A video transmitter hangs on soft tape under a quadcopter's top plate, and its antenna socket needs a firm rest so that knocks on the antenna don't peel the tape. The socket is a level barrel, 6.35 mm across, with its axis 8.75 mm below the plate; 10 mm of it is free between the transmitter's case and the antenna's nut. A cable tie, 1.6 mm wide, comes down through the plate 5.6 mm either side of the axis and loops under the barrel. The transmitter turns 3 W into warmth and radio power. A spanner must still reach the nut. The run is 300 a year.

The tie can only pull the barrel up, so what is missing is a solid stop between barrel and plate. This block fills that gap: 13.2 mm wide, with its flat back against the plate and a round seat of 3.275 mm radius for the barrel. The seat is 0.1 mm larger than the barrel's radius and set so that the barrel touches at its top.

I print it solid in ASA, which stays firm beside a warm transmitter where softer-running plastics might creep.

It is 5 mm long, half of the free barrel, so the nut keeps its room. The sides stop 1 mm above the barrel's axis, and the tie closes the loop below. A groove in each side, 2 mm wide and 1 mm deep, brings the tie in to 5.6 mm from the axis and keeps the block from sliding along the barrel.

CAD program (CadQuery, mm):

```python
"""Transmitter saddle. The tie draws the SMA socket into its seat. X across the craft, Y up from the socket's axis"""

import cadquery as cq

PLATE_T = 1.5
BELLY_H = 10
STANDOFF_L = 35
M1_6 = 1.6
M2 = 2
M3 = 3
CAP_HEAD = {M1_6: (3, 1.6, 1.5), M2: (3.8, 2, 1.5), M3: (5.5, 3, 2.5)}  # ISO 4762: across, high, key
Z_BOTTOM = CAP_HEAD[M3][1]  # the craft stands on the heads of its arm bolts
Z_BELLY = Z_BOTTOM + PLATE_T
Z_CENTRE = Z_BELLY + BELLY_H
Z_DECK = Z_CENTRE + PLATE_T
Z_TOP = Z_DECK + STANDOFF_L
TAB_Y = 9.7
TAB_W = 8
TAB_PLAY = 0.2
VTX_TAPE_T = 5
VTX = (34, 22, 7.5)
SMA_D = 6.35
SADDLE_L, SADDLE_LIP, SADDLE_GROOVE, SADDLE_PLAY = 5, 1, 1, 0.1  # between the SMA socket and the top plate
Z_SMA = Z_TOP - VTX_TAPE_T - VTX[2] / 2
NARROW_TIE_W = 1.6


def four(x, y):
    """A place and its mirror images."""
    return sorted({(sx * x, sy * y) for sx in (1, -1) for sy in (1, -1)}, reverse=True)


TIE_HALF = TAB_Y - (TAB_W + TAB_PLAY) / 2  # the transmitter's tie bears on the inner ends of the rear tab slots

half, top = TIE_HALF + SADDLE_GROOVE, Z_TOP - Z_SMA
socket = (
    cq.Workplane("XY")
    .moveTo(0, -SADDLE_PLAY)
    .circle(SMA_D / 2 + SADDLE_PLAY)
    .extrude(SADDLE_L, both=True)
)
grooves = (
    cq.Workplane("XY")
    .pushPoints(four(half, 0))
    .box(2 * SADDLE_GROOVE, 2 * top, NARROW_TIE_W + 2 * TAB_PLAY)
)
saddle = (
    cq.Workplane("XY")
    .moveTo(0, (top + SADDLE_LIP) / 2)
    .rect(2 * half, top - SADDLE_LIP)
    .extrude(SADDLE_L / 2, both=True)
    .cut(socket)
    .cut(grooves)
)

result = saddle
```
